An arm prosthesis hangs from the wearer's shoulder by a webbing strap. This part joins the strap to the top of the upper-arm cuff.

Datum: the midpoint between two M3 screws, which stand 12 mm apart across the arm.
- It is clamped between a flat seat and a cap of the same outline: 26 mm wide from 6 mm above the datum to 3 mm below it, then narrowing to a point 18 mm below, before its corners are rounded to 1.5 mm. Nothing may show beyond that outline at the point. Above the seat the cuff lies 3.1 mm behind the seat's face, which leaves room for the strap behind the plate.
- The strap is 38 mm wide and 1.5 mm thick. The centre of its turn lies 17 mm above the datum and 6 mm to one side, and it leaves upward at 22 degrees toward that same side.
- The strap can pull with 220 N.
- The other arm is the mirror image.
- Sweat and rain; the strap must not chafe.
- 40 a year.

The strap needs a bar to be sewn round, and the bar must carry 220 N close to the body. Stainless 304 sheet, 1.5 mm thick, does that in one flat piece. Being flat, it can simply be turned over for the other arm, so one laser-cut blank serves both.

The lower end follows the pointed seat and has two 3.4 mm holes for the screws. Above it the plate widens into a frame, turned 22 degrees so that the strap pulls square to its bar. The slot is 39.5 × 2.5 mm, which lets the 38 × 1.5 mm webbing through.

The bar is 6 mm wide. Taken as simply supported, it sees 220 × 39.5 / 8 = 1,090 N mm on a section modulus of 9 mm³, about 120 MPa, against a yield of roughly 200. Three millimetres of metal close the frame at the slot's ends. The blank is tumbled until its edges are round, so they don't cut the webbing, then coated black.

The model, in build123d:

```python
"""Strap plate. The brief's datum lies at x = -158, y = 0. -X runs up the arm, the strap leans toward -Y, and z = 0 lies on the seat."""

from build123d import *

CLEAR = {3: 3.4, 4: 4.5}  # holes for M3 and M4
TAB = ((-140, 0), (-155, 13), (-164, 13), (-164, -13), (-155, -13))  # outline of the seat and the cap
TAB_SCREWS = ((-158, 6), (-158, -6))
PLATE_T, PLATE_BAR, PLATE_SLOT, PLATE_RIM = 1.5, 6, 2.5, 3  # the steel plate under the cap, round whose bar the strap is sewn
WIDE_WEB = 38
STRAP_SPLAY = 22
STRAP_ROOT = (-175, 6)
CUT = Mode.SUBTRACT


def outline(corners):
    """A polygon; a corner with a third number is rounded to that radius."""
    with BuildSketch() as sketch:
        with BuildLine():
            Polyline(*[c[:2] for c in corners], close=True)
        make_face()
        for x, y, *r in corners:
            if r and r[0]:
                fillet(sketch.vertices().sort_by_distance((x, y, 0))[0], r[0])
    return sketch.sketch


def strap_root(side):
    """The middle of the strap's turn round the plate's bar; x runs up the strap, splayed toward the neck."""
    return Pos(STRAP_ROOT[0], -side * STRAP_ROOT[1]) * Rot(0, 0, 180 + side * STRAP_SPLAY)


def strap_plate_blank():
    """As it lies on the left cuff; it is turned over for the right one."""
    root, edge, half = strap_root(1), -2, (WIDE_WEB + 1.5) / 2
    front, back, side = edge + PLATE_BAR, edge - PLATE_SLOT - PLATE_RIM, half + PLATE_RIM
    frame = [(*tuple((root * Pos(x, y)).position)[:2], r) for x, y, r in ((back, -side, 5), (front, -side, 3), (front, side, 3), (back, side, 5))]
    with BuildSketch() as blank:
        add(outline([(*TAB[0], 1.5), (*TAB[1], 1.5), (*TAB[2], 3), *frame, (TAB[4][0] - 4, TAB[4][1], 3), (*TAB[4], 1.5)]))
        with Locations(root * Pos(edge - PLATE_SLOT / 2, 0)):
            RectangleRounded(PLATE_SLOT, 2 * half, 0.7, mode=CUT)
        with Locations(*TAB_SCREWS):
            Circle(CLEAR[3] / 2, mode=CUT)
    return blank.sketch


with BuildPart() as plate:
    extrude(strap_plate_blank(), amount=PLATE_T, dir=(0, 0, 1))

result = plate.part
```
